The foot of a walking robot must slide a little in the shin, so that a load cell above it feels the floor. Heights are from the centre of the sole's ball, in mm.

- Sole: a rubber ball of radius 22, cut flat 6 below its centre, with a socket 16 across and 6 deep.
- Guide: two plain bushes of 24 bore, from 69.5 to 84.5 and from 96 to 111, where the guide ends.
- Load cell: its button, 6 across, stands at 115.5 as the robot stands. Disc springs between the cell and the shin are then squeezed by 0.3, and can give 1 more. The shin's stop is at 116.5, in a 34 bore, round the cell's own bore of 20.4.
- Force: 600 N lasting and 1.5 kN before the stop takes over, up to 28° off the axis.
- When the leg lifts, the foot may drop by 1.5 at most and must stay in.
- It need not be kept from turning. Eight a year.

Free to turn and round throughout, the foot is one turned piece of 7075-T6. The stem is 23.95 mm across, which lets it slide in the bushes. At 600 N and 28° the side force is 282 N. It acts 69.5 mm below the first bush and bends the stem to 282 x 69.5 / 1349 = 15 MPa.

The stem's flat top ends at 115.5 mm, on the load cell's button, and meets the shin's stop after 1 mm more. That floor then takes the overload.

Near the top is a groove, 22.9 mm across, for a spiral retaining ring. The ring's lower face lies at 112.3 mm, so a lifted foot drops 1.3 mm onto the guide. A ring without ears suits a foot that turns.

Below, the stem flares past a small bead to a 44 mm rim that backs the whole flat of the sole. A 15.8 mm spigot centres the rubber while it is bonded.

The model, in build123d:

```python
"""Foot."""

import math
from functools import cache
from build123d import *

PLAY = 0.1
LEAD_IN = 0.5
SOLE_R, SOLE_RIM, SOLE_SOCKET = 22, 6, (16, 6)
STEM_D = 24
STEM_FIT = STEM_D - 0.05
GUIDE_D = 34
GUIDE_TOP = 111
STEM_TOP = 115.5
STEM_CLIP = (22.9, 1.3, 1.2, 2.4)
STEM_DROP = 1  # a lifted foot hangs so far clear of the slack springs, and the load cell reads zero
DISCS_SQUEEZE = 0.3
FOOT_OUTSIDE = [(SOLE_SOCKET[0] / 2 - 1, -11.5), (SOLE_SOCKET[0] / 2 - PLAY, -10.6), (SOLE_SOCKET[0] / 2 - PLAY, -SOLE_RIM), (SOLE_R, -SOLE_RIM), (SOLE_R, -3), (15.5, 9.5, -2.5),
                (12.5, 13.5, 1.5), (STEM_FIT / 2 + 2.5, 18, -2.5), (STEM_FIT / 2, STEM_TOP - LEAD_IN), (STEM_FIT / 2 - LEAD_IN, STEM_TOP)]


def tangents(belt, grow=0):
    """The straight runs of a belt: start, end, heading, and the radius of the circle that follows."""
    circles = [(c[0], c[1], (c[2] if len(c) > 2 else 0) + grow) for c in belt]
    runs = []
    for (x0, y0, r0), (x1, y1, r1) in zip(circles, circles[1:] + circles[:1]):
        heading = math.atan2(y1 - y0, x1 - x0) + math.asin((r0 - r1) / math.hypot(x1 - x0, y1 - y0))
        nx, ny = math.sin(heading), -math.cos(heading)
        runs.append(((x0 + r0 * nx, y0 + r0 * ny), (x1 + r1 * nx, y1 + r1 * ny), (-ny, nx), r1))
    return runs


def outline(belt, grow=0):
    runs = tangents(belt, grow)
    with BuildSketch() as sketch:
        with BuildLine():
            for (start, end, heading, radius), after in zip(runs, runs[1:] + runs[:1]):
                Line(start, end)
                if radius:
                    TangentArc(end, after[0], tangent=heading)
        make_face()
    return sketch.sketch


def turned(profile):
    """A belt of (radius, z), revolved about Z."""
    with BuildPart() as part:
        revolve(Plane.XZ * outline(profile), Axis.Z)
    return part.part


def stepped(*rows, bore=0):
    """A shaft or ring from rows of (diameter, from, to)."""
    return turned([(bore / 2, rows[0][1]), *[(d / 2, z) for d, *ends in rows for z in ends], (bore / 2, rows[-1][2])])


STEM_CLIP_Z = GUIDE_TOP + STEM_DROP + DISCS_SQUEEZE  # the ring's lower face, which meets the guide as the foot lifts
STEM_GROOVE = (STEM_CLIP_Z + STEM_CLIP[2] - STEM_CLIP[1], STEM_CLIP_Z + STEM_CLIP[2])


@cache
def make_foot():
    """A plunger that is free to turn: the guide's bushes take its bending, and only its thrust reaches the load cell. The origin is the centre of the sole's ball; Z runs up to the shin."""
    with BuildPart() as foot:
        add(turned([(0, FOOT_OUTSIDE[0][1]), *FOOT_OUTSIDE, (0, STEM_TOP)]))
        add(stepped((GUIDE_D, *STEM_GROOVE), bore=STEM_CLIP[0]), mode=Mode.SUBTRACT)
    return foot.part


result = make_foot()
```
